When a winch's user lets go, this part stops a 12-tooth pinion and so holds the boat. Seen from the lever's side, with x forward and y up from the pivot, the pinion's axis is at (-15.4, -24.1) mm. Its root and tip radii are 13.9 and 20.1 mm. The load turns it clockwise with 17.4 N m.

The pivot shaft is 10 mm across with flats 8 mm apart, sloping 11 degrees down toward the front. A spring turns the part anticlockwise, into the teeth. Turned 42 degrees clockwise, it must meet a 4 mm pin at (5.5, -11) and be held by a sprung 4.5 mm ball at (-8.4, 9.3), which stands on the side away from the lever and reaches 1 mm past the part's face there. The ball must not hinder the 20 degree lift over each tooth. A 10 mm tube stands at (-24, 13). Greased, outdoors; 50,000 a year.

The tooth pushes with about 17.4 / 0.0165 = 1.05 kN, and the tip must take shocks and wear. So the part is 6 mm 16MnCr5 plate, blanked and case-hardened to 54 HRC over a tough core.

The nose has a flat face placed so that the tooth's push turns the part further in. A chin beneath it comes to rest on a tooth. The belly behind the tip is hollow, so the tip can fall as soon as a tooth has run back from under it. A heel in front meets the stop pin. An upright tab rises 32.5 mm above the pivot.

Two drilled pits serve the ball. A wide cone, 9 mm across, lets it stand clear through the 20 degree clicking movement. A 3.4 mm hole, 32 degrees further round, catches it at the stop.

The pivot's hole lies too near the edge to punch in 6 mm plate, so it is drilled and broached, with 0.1 mm of play.

The model, in FreeCAD:

```python
"""Pawl."""

import FreeCAD as App
import Part
from FreeCAD import Vector
from math import cos, radians, sin, tan


def polar(r, angle, centre=(0, 0)):
    return centre[0] + r * cos(radians(angle)), centre[1] + r * sin(radians(angle))


KEY_PLAY = 0.1
PAWL_T = 6
PAWL_ROD_D = 10
PAWL_AF = 8
PAWL_FREE = 42
PAWL_OUTLINE = [(-8.7, -8.3, 0.6), (-5.5, -6.7, 4), (-0.5, -7.3, 7), (6.5, -5.8, 6), (8.1, -1.8, 1), (13.6, -2.9, 1.5), (13, 2, 4), (9.5, 6.5, 10),
                (8, 19, 20), (11.5, 32.5, 4), (2, 32.5, 4), (0.5, 22, 12), (-12, 13.5, 30), (-22.5, 0, 2.5), (-14, -4.1, 3), (-9.5, -4.4, 0.6)]
DETENT_R, DETENT_ANGLE, DETENT_HOLE, DETENT_DEPTH, CONE_D, CONE_ANGLE = 12.5, 132, 3.4, 1.5, 9, 142
PAWL_PITS = [(polar(DETENT_R, CONE_ANGLE), CONE_D, 0.1), (polar(DETENT_R, DETENT_ANGLE + PAWL_FREE), DETENT_HOLE, DETENT_DEPTH)]
DRILL_POINT = tan(radians(31)) / 2  # depth to diameter
LEVER_TILT = -11


def flatted(d, across, height):
    """A cylinder with two flats, which face +x and -x."""
    slab = Part.makeBox(across, 2 * d, height, Vector(-across / 2, -d, 0))
    return Part.makeCylinder(d / 2, height).common(slab)


def rounded_polygon(corners):
    points = [Vector(x, y, 0) for x, y, r in corners]
    arcs = []
    for i, (x, y, r) in enumerate(corners):
        p = points[i]
        to_last = (points[i - 1] - p).normalize()
        to_next = (points[(i + 1) % len(points)] - p).normalize()
        half = to_last.getAngle(to_next) / 2
        inward = (to_last + to_next).normalize()
        setback = r / tan(half)
        arcs.append((p + to_last * setback, p + inward * (r / sin(half) - r), p + to_next * setback))
    edges = []
    for i, (start, middle, end) in enumerate(arcs):
        edges.append(Part.LineSegment(arcs[i - 1][2], start).toShape())
        edges.append(Part.Arc(start, middle, end).toShape())
    return Part.Face(Part.Wire(edges))


rod_hole = flatted(PAWL_ROD_D + KEY_PLAY, PAWL_AF + KEY_PLAY, PAWL_T)
rod_hole = rod_hole.rotated(Vector(0, 0, 0), Vector(0, 0, 1), 90 + LEVER_TILT)
pawl = rounded_polygon(PAWL_OUTLINE).extrude(Vector(0, 0, PAWL_T)).cut(rod_hole)

for at, d, depth in PAWL_PITS:
    pit = Part.makeCylinder(d / 2, depth + 1, Vector(*at, -1))
    point = Part.makeCone(d / 2, 0, DRILL_POINT * d, Vector(*at, depth))
    pawl = pawl.cut(pit.fuse(point))

result = pawl
Part.show(result)
```
